- Foot of a sprue picker that stands on an injection press's fixed platen; it carries the swivelling column.
- Datum: the swivel axis and the platen's face. "Front" is toward the mould.
- Platen: M10 studs in rows 26, 72 and 118 mm in front of the axis, in two lines 155 to 175 apart, with 20 mm washers.
- On top, at 130 mm: a steel swivel disc, 130 across where it sits, with a 50 mm pilot 4 deep and four M8 screws on a 35 mm radius, at 45 degrees to the front.
- A loose clamp ring, 190 outside, rests round the disc while the column is turned.
- A 6 mm index pin drops in on an 85 mm radius, at the front and 90 degrees to one side.
- Load: about 135 N m tipping forward, 170 if a sprue jams.
- Indoors, oil mist. 500 a year.

The load is small: on a 120 mm square post with an 8 mm wall, 170 N m gives about 1.4 MPa. Stiffness, pouring and the two mounting faces set the shape. Sand-cast A356 makes foot, hollow post and flange in one light piece, and 500 a year would not repay a die.

It is cast on its side round one core, with 1 degree of draft. The roof is 25 thick, for M8 threads 18 deep and the 50 H7 pilot bore. The 190 mm flange carries the loose ring and has the two 6.2 mm index holes.

The foot is 204 x 204 over its draft. Six slots, 11 wide, let the studs stand 148 to 176 apart. Beyond 67 mm from the middle its top is milled to 15 thick, so washers sit flat; with 20 mm washers that leaves 154 to 176. The foot is machined first, then the swivel face from it.

CAD program (build123d, mm):

```python
"""Pedestal."""

from collections import namedtuple
from math import cos, hypot, radians, sin, tan
from build123d import *

Z = Vector(0, 0, 1)
CUT, KEEP = Mode.SUBTRACT, Mode.INTERSECT
SWIVEL = 90
SLOPE = tan(radians(1))  # on long cast faces
STOCK = 2.5
LEAD = 0.5  # lead-in chamfer
PITCH = {3: 0.5, 4: 0.7, 5: 0.8, 6: 1, 8: 1.25, 10: 1.5, 12: 1.75}  # ISO 261
Holes = namedtuple("Holes", "kind d depth way spots through pitch sink")


def plain(d, depth, way, spots, through=True, sink=None):
    return Holes("plain", d, depth, way, [Vector(p) for p in spots], through, None, sink)


def tapped(d, depth, way, spots, through=False, pitch=None, sink=None):
    return Holes("tapped", d, depth, way, [Vector(p) for p in spots], through, pitch or PITCH[d], sink)


def fitted(d, depth, way, spots, through=True):
    """Reamed or bored to H7, with a lead-in."""
    return Holes("fitted", d, depth, way, [Vector(p) for p in spots], through, None, None)


def core_size(holes):
    return round(holes.d - holes.pitch + 0.001, 1)


def drilled_depth(holes):
    return holes.depth + 3 * holes.pitch if holes.kind == "tapped" and not holes.through else holes.depth


def on(spot, way, x=None):
    """The place at spot whose z points along way."""
    return Plane(origin=Vector(spot), z_dir=way, x_dir=x).location


def ring_of(radius, angles, way=Z, level=0):
    """Points on a circle about the z axis, or about the y axis."""
    pairs = [(radius * cos(radians(a)), radius * sin(radians(a))) for a in angles]
    return [(u, v, level) if way.Z else (u, level, v) for u, v in pairs]


def outline(corners, plane=Plane.XY):
    """A face through corners (u, v) or (u, v, radius)."""
    face = Face(Wire.make_polygon([c[:2] for c in corners]))
    for c in corners:
        if len(c) > 2:
            face = face.fillet_2d(c[2], [face.vertices().sort_by_distance((*c[:2], 0))[0]])
    return plane * (face if face.normal_at().Z > 0 else -face)


def mirrored(half):
    """An outline from its right half."""
    return [*half, *((-c[0], *c[1:]) for c in reversed(half) if c[0])]


def spun(profile):
    return Solid.revolve(outline(profile, Plane.XZ), 360, Axis.Z)


def block(xs, ys, zs, mode=Mode.ADD):
    with Locations(Vector(*(sum(s) / 2 for s in (xs, ys, zs)))):
        Box(*(abs(s[1] - s[0]) for s in (xs, ys, zs)), mode=mode)


def bar(d, span, way=Z, at=(0, 0, 0), mode=Mode.ADD):
    """A cylinder along way, between the two distances of span from at."""
    with Locations(on(Vector(at) + way * sum(span) / 2, way)):
        Cylinder(d / 2, abs(span[1] - span[0]), mode=mode)


def drill(*sets):
    for h in sets:
        r, end = h.d / 2, h.depth + 0.5 * h.through
        if h.sink:
            mouth = [(h.sink[0] / 2, 0.01), (h.sink[0] / 2, -h.sink[1]), (r, -h.sink[1])]
        elif h.kind == "fitted":
            lead = LEAD if h.d > 6 else 0.3
            mouth = [(r + lead + 0.01, 0.01), (r, -lead)]
        else:
            mouth = [(r, 0.01)]
        foot = [(r, -end)]
        if h.kind == "tapped" and not h.through:
            r, end = core_size(h) / 2, drilled_depth(h)
            foot += [(r, -h.depth), (r, -end)]
        point = r * tan(radians(20)) if h.kind in ("plain", "tapped") and not h.through else 0
        tool = spun([(0, 0.01), *mouth, *foot, (0, -end - point)])
        add([on(p, h.way) * tool for p in h.spots], mode=CUT)


def wedge(low, high, half, plane=Plane.XZ):
    """Gives two opposite cast faces their draft: they lie at low and high at half from the parting, and further out on it."""
    ridge = half * SLOPE
    corners = mirrored([(0, low - ridge), (half + 5, low + 5 * SLOPE), (half + 5, high - 5 * SLOPE), (0, high + ridge)])
    extrude(outline(corners, plane), 900, both=True, mode=KEEP)


def edges_near(part, test):
    return [e for e in part.edges() if all(test(e @ t) for t in (0, 0.5, 1))]


POST, POST_R = 120, 14  # section of pedestal and column
FLANGE_D = 190
LAND_X = 67  # the screw lands are machined outside this
FOOT_W, FOOT_FRONT, FOOT_BACK, FOOT_T = 204, -133, 68, 15
FOOT_SLOT, FOOT_SLOT_X, FOOT_ROWS = 11, (74, 88), (-118, -72, -26)  # for M10 platen studs
PEDESTAL_H, PEDESTAL_FLANGE, PEDESTAL_WALL = 130, 15, 8
PILOT_D = 50
DISC_SCREWS = (35, (45, 135, 225, 315))
CLAMP_R = 85
INDEX_ANGLE = 270
PEDESTAL_PILOT = fitted(PILOT_D, 27, Z, [(0, 0, PEDESTAL_H)])
PEDESTAL_HOLES = [
    PEDESTAL_PILOT,
    tapped(8, 18, Z, ring_of(*DISC_SCREWS, Z, PEDESTAL_H)),
    plain(6.2, 8, Z, ring_of(CLAMP_R, (INDEX_ANGLE, INDEX_ANGLE + SWIVEL), Z, PEDESTAL_H), through=False),
]


def post_section(size, radius, level):
    """A rounded square with draft from the parting at x = 0."""
    half, ridge = size / 2, size / 4 * SLOPE
    return outline(mirrored([(0, -half - ridge), (half, ridge - half, radius), (half, half - ridge, radius), (0, half + ridge)]), Plane.XY.offset(level))


def cast_flange(low, high):
    with BuildPart() as flange:
        bar(FLANGE_D, (low - 5, high + 5))
        wedge(low, high, FLANGE_D / 2)
    return flange.part


def post_root(part, level):
    """The edges where a post meets a drafted face near this level."""
    return edges_near(part, lambda p: abs(p.Z - level) < 3 and 55 < max(abs(p.X), abs(p.Y)) < POST / 2 + 1 and hypot(p.X, p.Y) < 81)


def pedestal_blank():
    side = FOOT_W / 2
    plan = mirrored([(0, FOOT_FRONT - side * SLOPE), (side, FOOT_FRONT, 8), (side, 0, 8), (POST / 2, FOOT_BACK, 8), (0, FOOT_BACK + POST / 2 * SLOPE)])
    with BuildPart() as blank:
        extrude(outline(plan), 30, both=True)
        wedge(-STOCK, FOOT_T + 1.5, side)
        extrude(post_section(POST, POST_R, FOOT_T), PEDESTAL_H - FOOT_T - 5)
        add(cast_flange(PEDESTAL_H - PEDESTAL_FLANGE, PEDESTAL_H + STOCK))
        for level in (FOOT_T + 2, PEDESTAL_H - PEDESTAL_FLANGE):
            fillet(post_root(blank.part, level), 5)
    return blank.part


def pedestal_core():
    inside, roof = POST - 2 * PEDESTAL_WALL, PEDESTAL_H - 25
    with BuildPart() as core:
        extrude(post_section(inside, POST_R - PEDESTAL_WALL, -40), roof + 40)
        fillet(core.faces().sort_by(Axis.Z)[-1].edges(), 5)
        bar(PILOT_D - 2 * STOCK, (roof - 5, PEDESTAL_H + 40))
        wedge(-30, PEDESTAL_H + 32, inside / 2)
    return core.part


with BuildPart() as pedestal:
    add(pedestal_blank())
    add(pedestal_core(), mode=CUT)
    block((-150, 150), (-150, 150), (0, PEDESTAL_H), KEEP)
    for s in (-1, 1):
        block((s * LAND_X, s * 150), (-150, 150), (FOOT_T, FOOT_T + 6), CUT)
    with BuildSketch():
        with Locations(*[(s * sum(FOOT_SLOT_X) / 2, y) for s in (-1, 1) for y in FOOT_ROWS]):
            SlotCenterToCenter(FOOT_SLOT_X[1] - FOOT_SLOT_X[0], FOOT_SLOT)
    extrude(amount=FOOT_T + 1, mode=CUT)
    drill(*PEDESTAL_HOLES)

result = pedestal.part
```
